Ten times a year we need a cover for the electronics pocket in the upright of a rover's sonar gimbal, to keep fingers and dust off a motor controller. The pocket is 30 mm wide and 120 mm tall in a flat face 38 mm wide, with blind M3 threads, 8 mm deep, on the centreline 65 mm above and below its middle. A round motor collar, 66 mm across, stands out from the same face with its centre 105 mm above the pocket's middle, and nothing presses on the cover but a hand.

A flat plate closes a flat pocket, so this is one laser-cut piece of 2 mm 5052 with no bend. It is tumbled to take off the burr, since hands touch it, and anodised.

The width is 37 mm. That overlaps the pocket by 3.5 mm a side and stays 0.5 mm inside the upright's edges, so no edge sticks out if the holes are slightly off.

The motor collar sets the length. Its lower edge is 105 - 33 = 72 mm above the pocket's middle, and the cover ends at 70. Made symmetrical, it is 140 mm long and can go on either way up.

Two 3.4 mm holes take M3x8 screws. Through 2 mm of sheet they reach 6 mm into the 8 mm threads, so they clamp before they bottom.

The part in build123d (millimetres):

```python
"""Post cover. The origin is on the motor collar's axis, at the upright's rear face; y runs up and z out toward the cover.
The pocket's middle is at y = -105, and the face that the cover lies on is at z = 26."""

from build123d import *

SIDES = (-1, 1)
DOWN = (Align.CENTER, Align.CENTER, Align.MAX)
CLEAR = {2.5: 2.9, 3: 3.4, 4: 4.5, 5: 5.5, 6: 6.6, 8: 9}
SHEET = 2
RING_W = 26
POST_W = 38
POST_POCKET = (30, 120, 20)
POCKET_Y = -105
COVER_SCREWS = [Pos(0, POCKET_Y + end * (POST_POCKET[1] / 2 + 5), RING_W + SHEET) for end in SIDES]


def holes(places, d, depth, start=0):
    with Locations(*[place * Pos(0, 0, -start) for place in places]):
        Cylinder(d / 2, depth, align=DOWN, mode=Mode.SUBTRACT)


def block(size, radius, z=0, centre=(0, 0), mode=Mode.ADD, plane=Plane.XY):
    with BuildSketch(plane.offset(z)) as sketch:
        with Locations(centre):
            RectangleRounded(size[0], size[1], radius)
    extrude(sketch.sketch, size[2], mode=mode)


with BuildPart() as cover:
    block((POST_W - 1, POST_POCKET[1] + 20, SHEET), 4, RING_W, (0, POCKET_Y))
    holes(COVER_SCREWS, CLEAR[3], SHEET)

result = cover.part
```
